The swing joint of a router's spindle runs in a crossed roller bearing packed with grease. Foam dust must stay out. A bought lip seal does that, and this part holds it.

From the bearing's outer face, on its axis:
- Fixed outer ring: 165 mm outside, with ten M5 clearance holes on a 148 mm circle. The screws that clamp it have heads 8.5 mm wide and 5 mm high, and can clamp this part too.
- Turning inner ring: up to 124 mm in diameter, flush with the same face.
- Turning hub: 110 mm in diameter, polished for the seal.
- A turning plate, larger than the bearing, sweeps past 12 mm away.
- Seal: 110 x 130 x 8 mm, pressed in.
- Speed 120 degrees/s. 30 a year.

Everything has to fit into 12 mm between the bearing and a moving plate. The ring is 10 mm high, which leaves 2 mm of air.

It is turned from 6061-T6 hollow bar and anodised. The seal presses into a 130 mm bore, 8 mm deep, against a ledge 2 mm thick. The ledge's bore is 127 mm, so it clears the turning inner ring by about 1.5 mm all round.

Outside, a flange of 165 mm matches the bearing and is only 4.5 mm thick. The 5 mm screw heads on it end at 9.5 mm, below the ring's top. The raised boss is 138 mm in diameter: 4 mm of wall round the seal, and 0.75 mm of room beside each head.

The ten 5.5 mm holes let the bearing's own screws hold the ring. It has no spigot, so it is centred on the hub before tightening.

The model, in CadQuery:

```python
"""Seal ring."""

import cadquery as cq

CLEAR = {3: 3.2, 4: 4.5, 5: 5.5, 6: 6.6, 8: 9, 10: 11, 12: 13.5, 16: 17.5}
LEAD_IN = 0.5
ROLLER_D = 165
ROLLER_OUT_PCD = 148
SEAL_D = 130
SEAL_W = 8
SEAL_RING_T = 10

SEAL_FLOOR, SEAL_FLANGE, SEAL_BOSS = SEAL_RING_T - SEAL_W, 4.5, 138
SEAL_RING_OUTSIDE = [
    (ROLLER_D / 2 - LEAD_IN, 0),
    (ROLLER_D / 2, LEAD_IN),
    (ROLLER_D / 2, SEAL_FLANGE - LEAD_IN),
    (ROLLER_D / 2 - LEAD_IN, SEAL_FLANGE),
    (SEAL_BOSS / 2, SEAL_FLANGE),
    (SEAL_BOSS / 2, SEAL_RING_T - LEAD_IN),
    (SEAL_BOSS / 2 - LEAD_IN, SEAL_RING_T),
]
SEAL_RING_INSIDE = [
    ((SEAL_D - 3) / 2, 0),
    ((SEAL_D - 3) / 2, SEAL_FLOOR),
    (SEAL_D / 2, SEAL_FLOOR),
    (SEAL_D / 2, SEAL_RING_T - LEAD_IN),
    (SEAL_D / 2 + LEAD_IN, SEAL_RING_T),
]

holder = (
    cq.Workplane("XZ")
    .polyline([*SEAL_RING_OUTSIDE, *reversed(SEAL_RING_INSIDE)])
    .close()
    .revolve(360, (0, 0, 0), (0, 1, 0))
)

screws = (
    cq.Workplane("XY")
    .polarArray(ROLLER_OUT_PCD / 2, 18, 360, 10)
    .circle(CLEAR[5] / 2)
    .extrude(SEAL_FLANGE)
)

result = holder.cut(screws)
```
